Two of these uprights carry the rear solar array of a moored raft; 100 are needed a year. Heights here are from the mast's foot, which stands in a plastic bush of 39.6 mm bore and 155 mm depth. M8 bolts cross it at 45 mm, fore and aft, and at 112 mm, athwart. The array tilts on an M10 bolt at 710 mm and is locked by another at 645 mm. Both come from the inboard side into a tapped plug, 32.5 mm across and 105 mm long, whose cap rests on the mast's top, 22 mm above the pivot. An M10 screw passes right through at 677.5 mm and also holds a stay's flat end outboard. A block with a groove of 20 mm radius bears on the inboard side. A gale puts 135 N m and 154 N fore and aft on the pivot, outdoors over fresh water.

The grooved block asks for a 40 mm outside, so I start from drawn 6061-T6 tube, 40 x 4, cut to 732 mm. Drawn tube isn't accurate enough for the two fits. The foot is therefore turned to 39.4 mm over 156 mm, and the top bored to 32.6 mm for 107 mm, a little deeper than the plug. The rest stays as drawn.

The worst section is where the mast leaves the bush. There the bending is 135 + 154 x 0.555 = 220 N m, and the turned tube's modulus of 3,390 mm³ gives 65 MPa, well under the 240 MPa at which 6061-T6 yields. Annealed tube would bend.

The tilt bolts end in the plug, so their 11 mm holes go through the inboard wall only and leave the outboard wall whole. The screw between them gets an 11 mm hole through both walls, and the two foot bolts get 9 mm holes.

CAD program (OpenSCAD, mm):

```openscad
// Rear mast.

$fn = 96;

FOOT_Z = 722;
BRIDGE_Z = 1125;
RAIL_Z = 1192;
REAR_PIVOT_Z = 1790;
SKIM = 0.6;  // turned off or bored out where a tube fits: more than drawn tube to EN 754-7 strays
CLEAR_8 = 9;  // clearance holes, ISO 273 medium
CLEAR_10 = 11;
POST_L = 475;
FOOT_FLOOR = 28;
POST_Z = FOOT_Z + FOOT_FLOOR;
POST_TOP_Z = POST_Z + POST_L;
MAST_D = 40;
MAST_WALL = 4;
MAST_HEAD = 22;  // above the pivot
MAST_Z = 1080;
MAST_BORE = MAST_D - 2 * MAST_WALL;
BUSH_COLLAR = 10;
PLUG_L = 105;
LOCK_R = 65;  // from the pivot bolt to the lock bolt
HEAD_SCREW_R = LOCK_R / 2;  // from the pivot to the screw that holds saddle, plug and stay to the mast
STAY_TOP_Z = REAR_PIVOT_Z - HEAD_SCREW_R;
ALONG_X = [0, 90, 0];
ALONG_Y = [90, 0, 0];

BUSH_FLOOR = MAST_Z - POST_TOP_Z;
REAR_MAST_L = REAR_PIVOT_Z + MAST_HEAD - MAST_Z;
// The two M8 bolts at the foot pass through bush and mast, and so place and clock both.
REAR_MAST_HOLES = [
    [BRIDGE_Z - MAST_Z, CLEAR_8, ALONG_Y],
    [RAIL_Z - MAST_Z, CLEAR_8, ALONG_X],
    [STAY_TOP_Z - MAST_Z, CLEAR_10, ALONG_X],
];
PLUG_THREADS = [-MAST_HEAD, -MAST_HEAD - LOCK_R];  // pivot and lock, from the mast's top

// A tube's lower end, turned to size; the cut runs out beyond the length that fits.
function turned_end(d, length) = [
    [d - SKIM - 1, 0],
    [d - SKIM, 0.5],
    [d - SKIM, length + 1],
    [d, length + 3],
];

// A tube's upper end, bored to size.
function bored_end(bore, top, depth) = [
    [bore + SKIM + 1, top],
    [bore + SKIM, top - 0.5],
    [bore + SKIM, top - depth - 2],
    [bore, top - depth - 4],
];

// The face that is revolved about z; points are [diameter, z].
module half_section(profile) {
    polygon([for (p = profile) [p[0] / 2, p[1]]]);
}

// Drills right through a round piece that stands on z; holes are [height, diameter, direction].
module cross_drill(holes, outside) {
    for (hole = holes)
        translate([0, 0, hole[0]])
            rotate(hole[2])
                cylinder(d = hole[1], h = 2 * outside, center = true);
}

module mast(length, holes) {
    difference() {
        rotate_extrude()
            half_section(concat(
                turned_end(MAST_D, BUSH_COLLAR - BUSH_FLOOR),
                [[MAST_D, length]],
                bored_end(MAST_BORE, length, PLUG_L),
                [[MAST_BORE, 0]]
            ));
        cross_drill(holes, MAST_D);
        for (z = PLUG_THREADS)
            translate([0, 0, length + z])
                rotate(ALONG_X)
                    cylinder(d = CLEAR_10, h = MAST_D);
    }
}

mast(REAR_MAST_L, REAR_MAST_HOLES);
```
